- Grips one long edge of a phone in a gimbal's sprung clamp, without marking it. Each clamp has two, so 200,000 a year are needed.
- Datum: heights from the plane of the phone's back; depths from the jaw's inner face, plus into the jaw.
- Jaw: a seat about 26 mm wide, running through depth 2.8 at height -0.9, depth 3.2 at height 7.4 and depth 0.8 at height 11.8. The jaw's top is at 12.6, with rounded corners. Three pockets open into the seat, side by side at a pitch of 7.4, each about 5.5 wide and from height 0.8 to 10.4. The pad can be bonded only between and round them, on about half of its back.
- Phones are up to 11 mm thick and 240 g, with round or square edges. They may face any way, also down.
- Fully open, the two jaw faces stand 90.6 mm apart, and a phone 86 wide must drop in between the pads.
- Each jaw presses with 4 to 17 N.
- Hands, sun and dry weather.

The phone must not slip out when it faces down, so the pad is a shallow vee and not a flat strip. Its deepest line lies 5 mm above the phone's back, at depth 1.6. From there the face leans inward to a lip that stands 1.2 mm in front of the jaw. To lift out, a thin phone has to push the jaws apart first. The lip starts at 11.2 mm, just over the thickest phone. A thick phone with square edges gets little hold from it and relies on friction.

The lip could be only a little bolder: two of them leave 90.6 - 2.4 = 88.2 mm, and an 86 mm phone must pass. The 1.1 mm left on each side is play for dropping it in by hand.

Friction helps throughout. Even at 4 N a side and a coefficient of 0.5, two pads hold 4 N against a weight of 2.35 N.

EPDM stands sun and skin. The section is 1.5 to 2.7 mm thick, too shaped for cut sheet, so it is pressed in a shut mould. It is 23.3 mm wide, with top corners of 2.5 radius inside the jaw's outline, and is bonded on.

The part in FreeCAD (millimetres):

```python
"""Jaw pad. A vee that keeps the phone's edge from lifting out. x is the depth into the jaw; z = 0 lies 14.4 under the phone's back."""

import FreeCAD as App
import Part
from FreeCAD import Vector

CLAMP_TOP = 13.2
PAD_T = 1.2
PHONE_Z, PHONE_T = CLAMP_TOP + PAD_T, 11  # the back of the phone, and the thickest that the jaws take
JAW_TOP = 27
JAW_PAD_W = 23.5


def across(corners, y0, y1):
    """A side view (x, z), from y0 to y1."""
    points = [Vector(x, y0, z) for x, z in corners]
    face = Part.Face(Part.makePolygon(points + points[:1]))
    return face.extrude(Vector(0, y1 - y0, 0))


LIP_Z = PHONE_Z + PHONE_T + 0.2
PAD_SEAT = [(2.8, CLAMP_TOP + 0.3), (3.2, PHONE_Z + 7.4), (0.8, LIP_Z + 0.6)]
PAD_FACE = [(-1.2, LIP_Z + 0.8), (-1.2, LIP_Z), (1.6, PHONE_Z + 5), (0.9, CLAMP_TOP + 0.4)]

rubber = across(PAD_SEAT + PAD_FACE, -JAW_PAD_W / 2, JAW_PAD_W / 2)

# the pad's outline seen along x, with rounded corners
patch = Part.makeBox(7, JAW_PAD_W - 0.2, JAW_TOP - 0.5, Vector(-3, -JAW_PAD_W / 2 + 0.1, 0))
patch = patch.makeFillet(2.5, [e for e in patch.Edges if abs(e.Length - 7) < 1e-6])

result = rubber.common(patch)
Part.show(result)
```
